Please design the lower shell of a round robot head, 200 a year. Zero is the head's axis at the top of the neck; y points to the rear.

The neck below is a duct, 137 × 85 mm inside with 25.5 mm corners, and needs centring. Four M4 rods at (±50, ±20) clamp the shell down through a 152 mm disc lying inside; a push on the head loads two of them with 275 N each. A 63 mm mist pipe rises in the middle, and a camera lead at (−50, 0).

The upper shell meets this one at z = 34 with an outer radius of 124. It has a rebate inside its rim, out to radius 122.7 and 1.7 deep, and pilot holes for 2.9 mm screws at radius 113, at 15, 90 and 165 degrees (90 is the rear). Screws must not show from above. A 52 mm camera housing is bonded into the front, centred on the joint. Any leak inside must show and drain.

Rim, screw seats and centring edge all have to be right in one shell, which a formed sheet can't give. So it is injection moulded in ABS with 2.5 mm walls, small enough for a modest tool.

The shell is 34 mm high and opens upward all the way, with 3 degrees of draft on the upright rim, so the tool needs no slide. The camera's axis lies on the joint, and its 52.1 mm hole is therefore a half circle, open at the rim.

The floor is flat out to radius 80 and takes the 152 mm disc, which spreads the rods' pull. Below it a 4 mm rim enters the neck with 0.15 mm of play.

Three wells at the rear let the screws go in from below, with 2 mm walls round them. A lip 1.5 mm high fits the upper shell's rebate.

The pipe passes a 66 mm hole. A 6 mm hole behind the neck lets a leak drip out where it is seen. By surface tension a 3 mm hole would hold back about 9 mm of water; this one holds back about 3.2 mm, which stands 0.7 mm over the floor and well below the disc's top. Without a seal, a leak near the middle runs down inside the neck unseen, through the 1.5 mm gap round the pipe or the open 12 mm hole for the camera lead. So I ask the designer of the head's assembly for one more piece: a 5 mm pad of closed-cell foam, 132 × 80 mm with 23 mm corners, glued under the floor inside the centring rim before the shell goes on the neck, with a 61 mm hole that grips the pipe, 3.5 mm holes for the rods and a slit for the lead, closed with silicone from above. The pad alone would leave the leak standing inside the disc, which is 3 mm thick. So a groove in the top of the floor, 3 mm wide and 1 mm deep, runs from the lead's hole to the pipe's and on under the disc to the hole at the rear; 1.5 mm of floor stays below it, and the tool still needs no slide. About 1 ml stays in the holes over the pad and up to 4 ml in the groove and on the floor, so a leak may reach 5 ml before it shows.

The part in CadQuery (millimetres):

```python
"""Head bowl. Z counts from the ground under the robot: the top of the neck, zero in the brief, is at 1210."""

import math
import cadquery as cq

WALL = 2.5  # formed and moulded covers
DRAFT = 1
NECK_W = 142
NECK_L = 90
NECK_R = 28
HEAD_Z, HEAD_SEAM, HEAD_R = 1210, 1244, 124
HEAD_BELT = 8  # the upright rim, below the seam
BOWL, BOWL_FLOOR = (102, 1216, 15), 80  # where the rim's curve starts: radius, height, slope
BEZEL_D = 52
BEZEL_OUT = 129


def tan(degrees):
    return math.tan(math.radians(degrees))


def four(x, y, y0=0):
    return [(i * x, y0 + j * y) for j in (-1, 1) for i in (-1, 1)]


def ring_of(r, count, start=0):
    return [(r * math.cos(a), r * math.sin(a)) for a in (math.radians(start + 360 * k / count) for k in range(count))]


CLEAR = {3: 3.4, 4: 4.5, 5: 5.5, 6: 6.6}  # clearance holes, ISO 273
TUBE_WAY = 66
TIE_X = 50
TIE_Y = 20
NECK_WAY = 12
TIES = four(TIE_X, TIE_Y)
HEAD_PLATE_D = 152
WEEP_D, WEEP_Y = 6, HEAD_PLATE_D / 2 + 2  # surface tension would hold a leak back in a smaller hole
GROOVE_W, GROOVE_DEEP = 3, 1  # leads a leak under the disc to the weep hole
HEAD_SCREWS = ring_of(113, 24, 15)[:11:5]
BEZEL_CHIN = 100


def rod(d, z0, z1, at=((0, 0),)):
    """Round bosses from z0 to z1."""
    return cq.Workplane("XY", origin=(0, 0, z0)).pushPoints(at).circle(d / 2).extrude(z1 - z0)


def drafted_rod(d, z0, z1, at):
    """Round bosses from z0 to z1, narrowing upwards."""
    cone = cq.Solid.makeCone(d / 2, d / 2 - (z1 - z0) * tan(DRAFT), z1 - z0)
    return cq.Workplane("XY", origin=(0, 0, z0)).pushPoints(at).eachpoint(lambda loc: cone.moved(loc), True)


def slab(w, l, z0, z1, at=(0, 0)):
    """Rectangular pads from z0 to z1."""
    return cq.Workplane("XY", origin=(0, 0, z0)).center(*at).rect(w, l).extrude(z1 - z0)


def tapered(w, l, r, levels):
    """A drafted pad through levels (z, growth of the outline)."""
    sections = [
        cq.Sketch().rect(w + 2 * grow, l + 2 * grow).vertices().fillet(r + grow).moved(cq.Location((0, 0, z)))
        for z, grow in levels
    ]
    return cq.Workplane("XY").placeSketch(*sections).loft(ruled=True)


def head_skin(inset=0):
    """The head's bowl, about its own axis."""
    rim = (HEAD_R - inset - HEAD_BELT * tan(3), HEAD_SEAM - (HEAD_BELT - inset / 4))
    r, z, slope = BOWL
    pole = HEAD_Z + inset
    bend = (r - inset * math.sin(math.radians(slope)), z + inset * math.cos(math.radians(slope)))
    return (
        cq.Workplane("XZ")
        .moveTo(0, pole)
        .lineTo(BOWL_FLOOR, pole)
        .lineTo(*bend)
        .tangentArcPoint(rim, relative=False)
        .lineTo(HEAD_R - inset, HEAD_SEAM)
        .lineTo(0, HEAD_SEAM)
        .close()
        .revolve(360, (0, 0, 0), (0, 1, 0))
        .rotate((0, 0, 0), (0, 0, 1), 60)
    )


NECK_HOLES = {TUBE_WAY: [(0, 0)], CLEAR[4]: TIES, NECK_WAY: [(-TIE_X, 0)]}


def neck_spigot(part, z):
    """A low drafted rim that centres the neck"""
    return part.union(
        tapered(NECK_W, NECK_L, NECK_R, [(z - 4, -WALL - 0.4), (z, -WALL - 0.15)])
    ).cut(
        tapered(NECK_W, NECK_L, NECK_R, [(z - 4, -WALL - 1.6), (z, -WALL - 1.8)])
    )


outside = neck_spigot(head_skin(), HEAD_Z)
outside = outside.cut(drafted_rod(7.6, HEAD_Z, HEAD_SEAM - WALL, HEAD_SCREWS))  # screw wells at the rear

inner = HEAD_R - WALL
room = head_skin(WALL).cut(drafted_rod(11.6, HEAD_Z, HEAD_SEAM, HEAD_SCREWS))
lip = (
    cq.Workplane("XZ")
    .polyline([(inner, HEAD_SEAM), (inner + 1.1, HEAD_SEAM), (inner + 1, HEAD_SEAM + 1.5), (inner + 0.05, HEAD_SEAM + 1.5)])
    .close()
    .revolve(360, (0, 0, 0), (0, 1, 0))
)

bowl = outside.cut(room).union(lip)
bowl = bowl.cut(rod(3.2, HEAD_SEAM - WALL, HEAD_SEAM, HEAD_SCREWS))
for d, at in NECK_HOLES.items():
    bowl = bowl.cut(rod(d, HEAD_Z, HEAD_Z + 2 * WALL, at))
bowl = bowl.cut(rod(WEEP_D, HEAD_Z, HEAD_Z + 2 * WALL, [(0, WEEP_Y)]))  # weep hole behind the neck
groove_z = HEAD_Z + WALL - GROOVE_DEEP
bowl = bowl.cut(slab(TIE_X, GROOVE_W, groove_z, HEAD_Z + 2 * WALL, (-TIE_X / 2, 0)))  # groove from the lead's hole to the pipe's
bowl = bowl.cut(slab(GROOVE_W, WEEP_Y, groove_z, HEAD_Z + 2 * WALL, (0, WEEP_Y / 2)))  # and on to the weep hole
bezel = (
    cq.Workplane("XZ", origin=(0, -(BEZEL_CHIN - 0.1), HEAD_SEAM))
    .circle((BEZEL_D + 0.1) / 2)
    .extrude(BEZEL_OUT - (BEZEL_CHIN - 0.1))
)
bowl = bowl.cut(bezel)
bowl = bowl.cut(slab(BEZEL_D + 2, 30, HEAD_SEAM, HEAD_SEAM + 2, (0, -HEAD_R)))

result = bowl
```
